- Holds six glass collection tubes under six needles, and is lifted out by hand with the tubes in it.
- Datum: x = 0 at the middle of the row, y = 0 on the needles' line, positive to the rear; z = 0 on the steps that carry the rack.
- Needles at 50 mm pitch, tips at z = 11.3. The tubes must pass below them.
- Tubes: 16 mm diameter, 60 long, with a rim 18.6 across and 2 thick; 17 g each when full.
- Steps: x = 162 to 170 on both sides. On each, a riser stands in front at y = -13.5, with a 1.6 mm radius in the corner.
- A trough stands behind at y = 13.5.
- Between the side walls (x = ±162) the space in front is free to y = -50.
- Drips of water, buffers, methanol, ethyl acetate or hexane.
- 60 a year.

The tubes hang by their rims in 16.5 mm holes, so the rack is one flat plate, routed from 5 mm polypropylene sheet, which stands the brief contact with these solvents. Rims then end at z = 7, 4.3 mm below the needles.

The plate is 340 x 26 mm: it covers both steps and has 0.5 mm play to riser and trough. A lip, 323 mm long, stands out 8 mm at the front between the side walls. It is the grip, and centres the rack sideways with 0.5 mm play. Round reliefs at its ends keep clear of the walls' edges.

The lip also stiffens the plate. Loaded with 1.45 N over 324 mm, and taking the section at a hole throughout (17.5 x 5 mm), it sags less than 3 mm, away from the needles. Without the lip 9.5 mm would be left there, and it would sag about 5.

The lower edge has a 0.8 mm chamfer, which leads the rack in.

The model, in build123d:

```python
"""Rack. The lip at its front is its grip, and centres it between the tray's sides."""

from build123d import *

CHANNELS = 6
PITCH = 50
TRAY_W = 340
TRAY_T = 8
TRAY_CHAMFER = 0.8
RACK_W = 26
RACK_T = 5
RACK_LIP = 8
RACK_PLAY = 0.5
VIAL_D = 16
TRAY_INSIDE = TRAY_W - 2 * TRAY_T
TROUGH_W = TRAY_INSIDE - 2 * RACK_PLAY

with BuildPart() as rack:
    with BuildSketch():
        RectangleRounded(TRAY_W, RACK_W, 2)
        with Locations((0, -RACK_W / 2)):
            RectangleRounded(TROUGH_W, 2 * RACK_LIP, 2)
            with GridLocations(TROUGH_W, 0, 2, 1):  # reliefs, clear of the walls' edges
                Circle(2.5, mode=Mode.SUBTRACT)
        with GridLocations(PITCH, 0, CHANNELS, 1):
            Circle(VIAL_D / 2 + 0.25, mode=Mode.SUBTRACT)
    extrude(amount=RACK_T)
    chamfer(rack.edges().group_by(Axis.Z)[0], TRAY_CHAMFER)

result = rack.part
```
